This is the contact block of a servo motor's power plug: three phases and earth, up to 220 V and 13.4 A. It goes into the motor's socket and is fixed under the plug's shell.

Heights are from the motor's flat side. The socket's pocket is 4.88 x 14.48 at its mouth and 0.1 less at its floor, which is at 1.4. Its wall ends at 6.2, 6.6 x 16.2 outside; the wall toward the cable stops at 4.8. The shell bears down at 7.2, and over each contact a finger of it, 0.9 square, reaches down to 6.75, so that the blade can't push the contact out.

Four blades, 2 x 0.5, stand on the pocket's centre line at 3.7 pitch, flat sides facing each other. Their crimped counterparts measure 2.9 x 1.3 x 4.3 and must sit from 2.3 to 6.6. A wire of 1.6 diameter leaves each one sideways, at 5.8.

No finger may touch a live contact when the plug is off. Expect about 100 °C, and 60,000 pieces a year.

Touch safety decides the layout: each contact drops from above into a cell of its own and ends 0.8 mm behind the front face. A blade reaches it through a slot of 2.3 x 0.9, whose mouth widens to 3.1 x 1.7 as a funnel. Between cells stand 2.3 mm of plastic.

The body is 4.6 x 14.2 with its nose at 1.5, so it clears the pocket's floor by 0.1. A 0.4 mm chamfer leads it in. At the top, a flange of 6.6 x 16.2 covers the socket's wall, 0.1 above it, and gives the shell a broad face to hold.

For the wires, channels 1.6 wide run out on the cable side with their floors at 5.0, above that lower wall.

It is injection moulded in flame-retardant PBT with 30 % glass. Cells and channels open upward and the funnels downward, so cores from two sides form everything without slides.

The model, in CadQuery:

```python
"""Power plug insert. Each contact lies sunk in a cell of its own, with a funnel for the blade and a channel for the core."""

import cadquery as cq

SHROUD_WALL = 0.9
PLUG_PLAY = 0.1
NOSE_LEAD = 0.4
POWER_EAR_Z = 8.6
POWER_WALL = 1.4
BLADE_PITCH = 3.7
BLADE_W = 2
BLADES_Y = [BLADE_PITCH * k for k in (1.5, 0.5, -0.5, -1.5)]  # U, V, W, earth
POWER_INSERT = (4.6, 14.2)
POWER_FLOOR = 1.4
POWER_SHROUD_TOP = 6.2
POWER_RECEPTACLE, POWER_RECEPTACLE_Z, POWER_CORE_Z = (3, 1.4), (2.3, 6.6), 5.8


def pad(size, radius, z, at=(0, 0), grow=0):
    """A rounded rectangle at height z."""
    outline = (
        cq.Sketch()
        .rect(size[0] + 2 * grow, size[1] + 2 * grow)
        .vertices()
        .fillet(radius)
    )
    return cq.Workplane("XY", origin=(at[0], at[1], z)).placeSketch(outline)


POWER_SHROUD = tuple(size + 2 * (PLUG_PLAY + SHROUD_WALL) for size in POWER_INSERT)
POWER_CEILING = POWER_EAR_Z - POWER_WALL
CORE_D = 1.6

nose, floor, slot = POWER_FLOOR + PLUG_PLAY, POWER_RECEPTACLE_Z[0], (BLADE_W + 0.3, 0.9)
result = (
    pad(POWER_INSERT, 0.6, POWER_CEILING)
    .extrude(nose - POWER_CEILING, taper=0.55)
    .edges("<Z")
    .chamfer(NOSE_LEAD)
    .union(pad(POWER_SHROUD, 1.5, POWER_CEILING).extrude(POWER_SHROUD_TOP + PLUG_PLAY - POWER_CEILING))
)
for y in BLADES_Y:
    receptacle = pad(POWER_RECEPTACLE, 0.2, POWER_CEILING, (0, y)).extrude(floor - POWER_CEILING, taper=0.55)
    blade = pad(slot, 0.2, nose, (0, y)).extrude(floor - nose)
    funnel = pad(slot, 0.2 + NOSE_LEAD, nose, (0, y), NOSE_LEAD).extrude(NOSE_LEAD, taper=45)
    channel = pad(
        (POWER_RECEPTACLE[0], CORE_D), 0.2, POWER_CEILING, (0.3 - POWER_RECEPTACLE[0], y)
    ).extrude(POWER_CORE_Z - CORE_D / 2 - POWER_CEILING)
    result = result.cut(receptacle).cut(blade).cut(funnel).cut(channel)
```
